Needed: the side wall of a robot chassis, one left and one right, 400 a year. It carries two wheel suspensions and the deck.

Datum for the right side: centreline x = 0, midway between the axles y = 0, floor z = 0; mm.

- Floor pan: ends at x 118, underside z 100, y ±277. At the rear edge, ears 28 high and 2 thick cross the wall at z 175 and 285.
- Deck on top at z 350: M5 at x 145, y -263, 93, 195, 263; M4 at x 131, y -232, 68.
- Arm pins: 9 mm pilots, 1.8 long, at y ±40, z 127, shoulder at x 120. Load on the wall up to 1,350 N each. A box welded outside the wall, y ±58, z 103 to 157, holds their 12 mm shanks again at x 164 to 166.
- Damper pins at y ±165, z 322: 9 mm pilot at x 120, 12 mm shank to be held again at x 164 to 166. Load 810 N each.
- Electronics shelf inside: M4 at y ±120, z 280. It needs air.
- Wheel cables: grommets 26 x 52 at y ±200, z 135.

The damper pin needs support at both ends, 44 mm apart. One bent sheet gives both: a wall, a flange outward under the deck, and a lip down again at x 166. With 810 N shared by wall and lip, the lip's 12 mm hole sees 405 / (12 x 2) = 17 MPa. The arm pins press harder, with 1,350 / (9 x 1.8) = 83 MPa in the wall, and 2 mm S235 bears that too. It is laser-cut, bent twice and welded to the pan.

I want one plate for both sides, turned half round. Every hole pattern is therefore symmetrical about y = 0. The flange has six holes for M5 clinch nuts, of which each side uses four, and four for M4, of which it uses two.

The lip reaches down to z 304 at the dampers and is cut back to z 333 elsewhere. Five windows let the shelf's warm air out. Notches 28.4 mm high take the ears of the rear plate.

The part in build123d (millimetres):

```python
"""Side plate. Wall, deck flange and damper lip; drawn for the right, and turned round for the left."""

from build123d import *

WHEELBASE = 400
TYRE_D = 254
AXLE_Y, AXLE_Z = WHEELBASE / 2, TYRE_D / 2
REAR_SEAM, FRONT_SEAM = -285, 115
SEAM_BLOCK_Z = (175, 285)  # middles of the rear plate's ears
ARM_L = 160
EYE_Y = 125
EYE_Z = 30
PIN_D = 12
PIN_HOLE = 9
DAMPER_L = 165
PIVOT_Y = AXLE_Y - ARM_L
DAMPER_Y, DAMPER_TOP = PIVOT_Y + EYE_Y, AXLE_Z + EYE_Z + DAMPER_L
SHEET = 2
FLOOR_Z, CHASSIS_X, CHASSIS_Y, DECK_Z = 100, 120, 277, 350
LIP_X = 166
LIP_Z = 304
LIP_EDGE_Z = 333
SIDE_WINDOWS = [(180, 50, 15, (0, 303)), *(w for s in (-1, 1) for w in ((180, 88, 20, (s * 135, 214)), (56, 44, 12, (s * 228, 300))))]  # air leaves here
SHELF_TAB_Y = 120
SHELF_SCREW_Z = 280
DECK_SCREW_X = 145
FOOT_HOLE = 22
HEAD_FOOT_Y = (195, 263)
HATCH_Y = -82
HATCH_PITCH = (262, 300)
DECK_SCREWS = [(s * DECK_SCREW_X, y) for y in (REAR_SEAM + FOOT_HOLE, FRONT_SEAM - FOOT_HOLE, *HEAD_FOOT_Y) for s in (-1, 1)]
TAB_W = 28
CLEAR = {3: 3.4, 4: 4.5, 5: 5.5, 6: 6.6, 8: 9}
CLINCH = {3: (4.2, 6.3, 1.5), 4: (5.4, 7.9, 2), 5: (6.4, 8.7, 2)}  # shank, body, height
SIDES = (-1, 1)
CUT = Mode.SUBTRACT


def grid(dx, dy, at=(0, 0)):
    return [(at[0] + i * dx / 2, at[1] + j * dy / 2) for i in SIDES for j in SIDES]


def pair(dx, at=(0, 0)):
    return [(at[0] + i * dx / 2, at[1]) for i in SIDES]


def pierce(plane, points, d, reach=SHEET + 1):
    """Holes square to a plane, reach deep to both sides of it."""
    with Locations(plane), Locations(*points):
        Cylinder(d / 2, 2 * reach, mode=CUT)


def outline(*points, r=0):
    """A polygon with its corners rounded by r, or by the third number of a point."""
    with BuildSketch() as sketch:
        Polygon(*(p[:2] for p in points), align=None)
        for p in points:
            if radius := p[2] if len(p) > 2 else r:
                fillet(sketch.vertices().sort_by_distance((*p[:2], 0))[0], radius)
    return sketch.sketch


def pane(w, h, r, at=(0, 0)):
    """A window with round corners; with r = h / 2, a slot."""
    with BuildSketch() as sketch, Locations(at):
        SlotOverall(w, h) if 2 * r >= h else RectangleRounded(w, h, r)
    return sketch.sketch


def bent(points, t=SHEET, r=None):
    """Section of a bent sheet whose middle runs through points, with inside radius r (one thickness as a rule)."""
    spots, r = [Vector(*p) for p in points], r or t
    ways = [(b - a).normalized() for a, b in zip(spots, spots[1:])]
    lefts = [Vector(-w.Y, w.X) for w in ways]
    mitres = [lefts[0], *((a + b) / (1 + a.dot(b)) for a, b in zip(lefts, lefts[1:])), lefts[-1]]
    turns = [0, *(1 if a.cross(b).Z > 0 else -1 for a, b in zip(ways, ways[1:])), 0]
    faces = [[(*tuple(p + m * (s * t / 2))[:2], turn and (r if turn == s else r + t)) for p, m, turn in zip(spots, mitres, turns)] for s in SIDES]
    return outline(*faces[0], *faces[1][::-1])


HALF = SHEET / 2
HATCH_SCREWS = grid(*HATCH_PITCH, (0, HATCH_Y))
FLANGE_HOLES_Y, CABLE_SLOT, CABLE_SLOT_Z = sorted({abs(y) for _, y in DECK_SCREWS}), (26, 52, 12), AXLE_Z + 8


def lip_relief():
    """The lip keeps its full depth only at the dampers."""
    end, low = CHASSIS_Y + 5, LIP_Z - 5
    right = [(DAMPER_Y - 40, LIP_EDGE_Z, 10), (DAMPER_Y - 18, LIP_Z), (DAMPER_Y + 18, LIP_Z), (DAMPER_Y + 40, LIP_EDGE_Z, 10), (end, LIP_EDGE_Z), (end, low)]
    return outline(*right, *[(-p[0], *p[1:]) for p in right[::-1]])


wall, lip = Plane.YZ.offset(CHASSIS_X - HALF), Plane.YZ.offset(LIP_X - HALF)
section = [(CHASSIS_X - HALF, FLOOR_Z), (CHASSIS_X - HALF, DECK_Z - HALF), (LIP_X - HALF, DECK_Z - HALF), (LIP_X - HALF, LIP_Z)]
with BuildPart() as plate:
    extrude(Plane.XZ * bent(section), amount=CHASSIS_Y, both=True)
    pierce(wall, pair(2 * PIVOT_Y, (0, AXLE_Z)) + pair(2 * DAMPER_Y, (0, DAMPER_TOP)), PIN_HOLE)
    pierce(lip, pair(2 * DAMPER_Y, (0, DAMPER_TOP)), PIN_D)
    pierce(wall, pair(2 * SHELF_TAB_Y, (0, SHELF_SCREW_Z)), CLEAR[4])
    for at in pair(WHEELBASE, (0, CABLE_SLOT_Z)):
        extrude(wall * pane(*CABLE_SLOT, at), amount=SHEET, both=True, mode=CUT)
    for opening in SIDE_WINDOWS:
        extrude(wall * pane(*opening), amount=SHEET, both=True, mode=CUT)
    with Locations(*((CHASSIS_X, side * CHASSIS_Y, z) for side in SIDES for z in SEAM_BLOCK_Z)):
        Box(3 * SHEET, 2 * SHEET + 0.2, TAB_W + 0.4, mode=CUT)  # the rear plate's ears lie in these notches
    extrude(lip * lip_relief(), amount=SHEET, both=True, mode=CUT)
    pierce(Plane.XY.offset(DECK_Z), [(DECK_SCREW_X, s * y) for y in FLANGE_HOLES_Y for s in SIDES], CLINCH[5][0])
    pierce(Plane.XY.offset(DECK_Z), [(x, s * y) for x, y in HATCH_SCREWS if x > 0 for s in SIDES], CLINCH[4][0])

result = plate.part
```
